At the front of each rubber track of a mower, an idler turns the track round. Its rim is a 15 mm thick disc of 170 mm diameter, and the hub to be designed carries that disc on two ball bearings.

Requirements, measured along the axle from the disc's middle:
- Bearings 6203-2RS, sealed on both sides, 17 x 40 x 12 mm; their outer faces lie at ±42 mm. The axle's shoulders touch the inner rings at ±30 mm, and the axle is 22 mm thick between them.
- The disc is centred at 0 and fixed for good. Its bore can be cut to suit the hub.
- The track's guide horns pass on both sides of the disc and reach in to 61 mm from the axis.
- Radial load up to 3.8 kN, when reversing at full motor torque; about 100 rpm.
- Mud, wet grass and grit. Bearings are replaced in a yard.
- Two per machine, 600 a year.

A round body with two accurate bores is a turning job. I take S235 bar, because the disc will be welded on and this steel welds without care.

The hub is 84 mm long, so the bearings end flush with its faces. Each seat is 12 mm deep and 39.98 mm in diameter, an N7 press fit: the outer ring must not creep under the turning load. Between the seats the bore drops to 34 mm. That gives each outer ring a 3 mm shoulder, clears the 22 mm axle, and leaves room to drive an old bearing out from behind.

The outside is a plain 52 mm. This leaves 6 mm of wall round the bearings and stays far inside the horns' 61 mm radius. The disc's weld sits at the middle, about 20 mm from either seat, which limits distortion there. N7 allows only 0.025 mm, though, so the seats are first turned 0.5 mm small in diameter, and bored to the 39.98 mm drawn here after welding. Small chamfers lead the bearings in.

The part in CadQuery (millimetres):

```python
"""Idler hub."""

import cadquery as cq

LEAD_IN = 0.5
WHEEL_W = 84
IDLER_SEAT = 52
BALL_OD = 40
BALL_W = 12
BALL_BACK = 34
BALL_SEAT = BALL_OD - 0.02  # N7


def wheel_bore(body):
    """Two bearing seats with their shoulders, from the upper end down."""
    return (
        body.faces(">Z").workplane().hole(BALL_BACK)
        .faces(">Z").workplane().hole(BALL_SEAT, BALL_W)
        .faces("<Z").workplane().hole(BALL_SEAT, BALL_W)
        .faces(">Z or <Z").edges(cq.selectors.RadiusNthSelector(0)).chamfer(LEAD_IN)
    )


hub = cq.Workplane("XY").cylinder(WHEEL_W, IDLER_SEAT / 2).faces(">Z or <Z").edges().chamfer(1)

result = wheel_bore(hub)
```
